A toy drone's battery slides in at the tail and is drawn out with one hand, without tools or loose pieces; this is the open box for its cell, 200,000 a year. In mm from the middle of the bay's floor at its front stop, the bay has guides at x ±11.45 and a roof at z 9.8, and a separate lid, 1 thick, is welded on top. Above z 5.3 the bay is clear for latches to x ±14.5 from y 20 back and to ±15.3 from y 37, and the mouth widens to two catches, front faces at y 40.8, whose edges stand at x ±14.35 and lean 4° outward going up; the tail's skin reaches y 45.0 in the middle and 43.5 at the catches, both at z 9.8, and leans 7.5° forward going down, and grips may project 2 beyond its middle. Inside go a pouch cell 19 wide, 6.5 thick and 36.5 long with its circuit, on 0.5 tape, with room to swell, and in the front wall a socket 5.4 x 3.0 centred at z 7.05. The lid's cross wall, front face at y 8.0, needs backing against the cell in a fall, and warm air must get out through eight slots in the bay's floor, 1.2 wide and 8 long in y, centred at x ±3.4 and ±6.2, y 13.8 and 29.8.

One hand must both free the pack and pull it, so the latches belong on the pack. The case is moulded in ABS in a straight pull, as ABS welds well and springs enough for the leaves.

The box is 22.6 x 43 mm and 8.55 mm high to its rim, with a 1 mm floor and 1.15 mm sides. That leaves 0.55 mm over the cell for swelling. The nose is bevelled underneath to find the bay.

Each latch leaf grows from the side and thins from 2.1 to 1.4 mm toward its pad. The barb stands out 0.8 mm. A stop behind the pad ends the pinch at about 1.5 mm. By 1.5 x 2.1 x 1.5 / 16² a leaf of even thickness would strain 1.8 %; the taper makes it some 1.4 times as yielding, so the strain is 1.8 / 1.4 = 1.3 %. That is close to what ABS stands pinch after pinch, so the stop is needed. Lips on the pads give the fingers something to pull.

A notch in the front wall holds the socket, two ribs back the lid's cross wall, and eight slots vent the floor.

CAD program (build123d, mm):

```python
"""Battery case. y runs toward the tail, z up; the middle of the bay's floor at its front stop lies at (0, -9.8, 3.7)."""

import math
from build123d import *

WALL = 1
DRAFT = 0.6
COVE = 0.55
TAIL_Y = 35.9
BELLY = 2.7
RIB = 1.25
VENT_W, VENT_L = 1.2, 8
SLIT = 0.8  # between a latch's leaf and the case, at the leaf's root
TAPE_L = 8
FLOOR = BELLY + WALL
PACK_HALF = 11.3
PACK_FRONT = -9.8
PACK_REAR = 33.2
PACK_TOP = 13.25
PACK_NOSE = 1.2
PACK_WALL, PACK_SIDE = 1, 1.15  # floor and lid; sides
PACK_FLOOR, PACK_RIM, PACK_MIDDLE = FLOOR + PACK_WALL, PACK_TOP - PACK_WALL, (PACK_FRONT + PACK_REAR) / 2
PACK_TAPE_Y = 12
PACK_VENTS = [(x, PACK_TAPE_Y + way * (TAPE_L + VENT_L) / 2) for x in (-6.2, -3.4, 3.4, 6.2) for way in (-1, 1)]  # in line through the bay's floor, the case and the lid
CELL_W = 19
CELL_L = 36.5
CELL_BOARD = 4.5
CELL_REAR = 31.7
BULKHEAD_Y, BULKHEAD_T = CELL_REAR - CELL_L + CELL_BOARD - 0.2, 1.3  # a wall of the lid stops the pouch short of the socket's pins
POWER_W = 5.4
POWER_H = 3
POWER_Z = PACK_RIM - POWER_H / 2
LATCH_X, LATCH_BOTTOM, LATCH_RAMP, LATCH_ROOT, LATCH_TRAVEL = 14.2, 9.25, 12.5, 18.6, 1.5
LATCH_CATCH, LATCH_BARB, LATCH_PLAY = 31, 0.8, 0.3
GRIP_X, GRIP_LIP, GRIP_BOTTOM, GRIP_TOP, GRIP_LEAN = 15.6, 0.8, 3.9, 7.2, 5
GRIP_FRONT, GRIP_STEP, GRIP_REAR = 33.6, 35.7, 36.9
ON_BASE = (Align.CENTER, Align.CENTER, Align.MIN)


def tan(degrees):
    return math.tan(math.radians(degrees))


def both_sides(shape):
    return [shape, shape.mirror(Plane.YZ)]


def pad(x0, x1, y0, y1, z0, z1, draft=DRAFT):
    """A rib or a pocket: a rectangle at z0 that narrows toward z1 by its draft."""
    with BuildPart() as block:
        for z, less in ((z0, 0), (z1, 2 * abs(z1 - z0) * tan(draft))):
            with BuildSketch(Plane.XY.offset(z)):
                with Locations(((x0 + x1) / 2, (y0 + y1) / 2)):
                    Rectangle(abs(x1 - x0) - less, abs(y1 - y0) - less)
        loft(ruled=True)
    return block.part


def vents(places, z):
    with BuildSketch(Plane.XY.offset(z)) as slots:
        with Locations(*places):
            SlotOverall(VENT_L, VENT_W, rotation=90)
    return slots.sketch


def pack_plan(z, inset):
    with BuildSketch(Plane.XY.offset(z)) as plan:
        with Locations((0, PACK_MIDDLE)):
            RectangleRounded(2 * (PACK_HALF - inset), PACK_REAR - PACK_FRONT - 2 * inset, max(1.5 - inset, COVE + 0.15))
    return plan.sketch


def socket_notch():
    return pad(-POWER_W / 2 - 0.07, POWER_W / 2 + 0.07, PACK_FRONT - 1, PACK_FRONT + 2, PACK_RIM + 0.1, POWER_Z - POWER_H / 2)


def latch_plan(z):
    """The left latch: a leaf that grows out of the case's side and tapers toward its pad, with a barb."""
    hook, inner = LATCH_CATCH - LATCH_PLAY, PACK_HALF + LATCH_TRAVEL
    with BuildSketch(Plane.XY.offset(z)) as plan:
        with BuildLine():
            leaf = Polyline((PACK_HALF - 0.4, LATCH_ROOT), (PACK_HALF - 0.4, LATCH_RAMP - 0.6), (LATCH_X, LATCH_RAMP + 4.5), (LATCH_X, hook - 2.4), (LATCH_X + LATCH_BARB, hook - 0.4),
                            (LATCH_X + LATCH_BARB, hook), (LATCH_X, hook), (LATCH_X, GRIP_STEP), (inner, GRIP_STEP), (inner, LATCH_CATCH), (PACK_HALF + SLIT, LATCH_ROOT + 0.8))
            root = TangentArc(leaf @ 1, (PACK_HALF - 0.1, LATCH_ROOT), tangent=leaf % 1)
            Line(root @ 1, leaf @ 0)
        make_face()
    return plan.sketch


def latch():
    """The leaf, its finger pad with a lip to pull on, and the stop behind the pad."""
    with BuildPart() as leaf:
        extrude(latch_plan(LATCH_BOTTOM), amount=PACK_TOP - LATCH_BOTTOM, dir=(0, 0, 1))
        with Locations((PACK_HALF + 0.1, 0, PACK_RIM)):  # room for the lid
            Box(2, 2 * TAIL_Y, 2, align=(Align.MAX, Align.CENTER, Align.MIN), mode=Mode.SUBTRACT)
            Box(6, 2 * (LATCH_RAMP + 2), 2, align=ON_BASE, mode=Mode.SUBTRACT)
        inner, lip, draft = PACK_HALF + LATCH_TRAVEL, GRIP_X + GRIP_LIP, (PACK_RIM - GRIP_TOP) * tan(DRAFT)
        for z, shift in ((PACK_RIM, 0), (GRIP_TOP, draft)):  # the neck down to the pad
            with BuildSketch(Plane.XY.offset(z)):
                with Locations((inner + shift, GRIP_FRONT + shift)):
                    Rectangle(LATCH_X - inner, GRIP_STEP - GRIP_FRONT - 2 * shift, align=Align.MIN)
        loft(ruled=True)
        with BuildSketch(Plane.XY.offset(GRIP_TOP)):
            front, step = GRIP_FRONT + draft, GRIP_STEP - draft
            Polygon((inner + draft, front), (GRIP_X, front), (GRIP_X, GRIP_REAR - 1.2), (lip, GRIP_REAR - 0.9), (lip, GRIP_REAR), (GRIP_X - 0.3, GRIP_REAR), (LATCH_X + draft, step), (inner + draft, step), align=None)
        extrude(amount=GRIP_BOTTOM - GRIP_TOP, taper=DRAFT)
        with BuildPart():  # the stop leans as the pressed pad does
            add(pad(PACK_HALF - 2, PACK_HALF, PACK_REAR - 1.4, GRIP_STEP + 0.1, PACK_RIM, GRIP_BOTTOM))
            split(bisect_by=Plane((PACK_HALF - 0.02, 0, PACK_RIM), z_dir=(-1, 0, tan(GRIP_LEAN))))
    return leaf.part


def pack_body(floor=0.0, side=0.0):
    """The battery's case as a solid, with the lead-in under its nose; with a floor and sides, the room in it, rounded between them."""
    lean = (PACK_RIM - FLOOR - floor) * tan(DRAFT)
    with BuildPart() as body:
        loft([pack_plan(FLOOR + floor, side + lean), pack_plan(PACK_RIM, side)], ruled=True)
        if floor:
            fillet(body.edges().group_by(Axis.Z)[0], COVE)
        else:
            chamfer(body.edges().group_by(Axis.Z)[0], 0.3)
        split(bisect_by=Plane((0, PACK_FRONT + PACK_NOSE, FLOOR), z_dir=(0, 1, 1)).offset(side))
    return body.part


with BuildPart() as case:
    add(pack_body())
    add(both_sides(latch()))
    add(pack_body(PACK_WALL, PACK_SIDE), mode=Mode.SUBTRACT)
    back = BULKHEAD_Y - BULKHEAD_T - 0.05  # ribs back the ends of the lid's bulkhead
    add(both_sides(pad(CELL_W / 2 - 0.6, PACK_HALF - 0.5, back - RIB, back + 0.08, PACK_FLOOR - 0.1, PACK_RIM)))
    add(socket_notch(), mode=Mode.SUBTRACT)
    extrude(vents(PACK_VENTS, FLOOR), amount=PACK_WALL, mode=Mode.SUBTRACT)

result = case.part
```
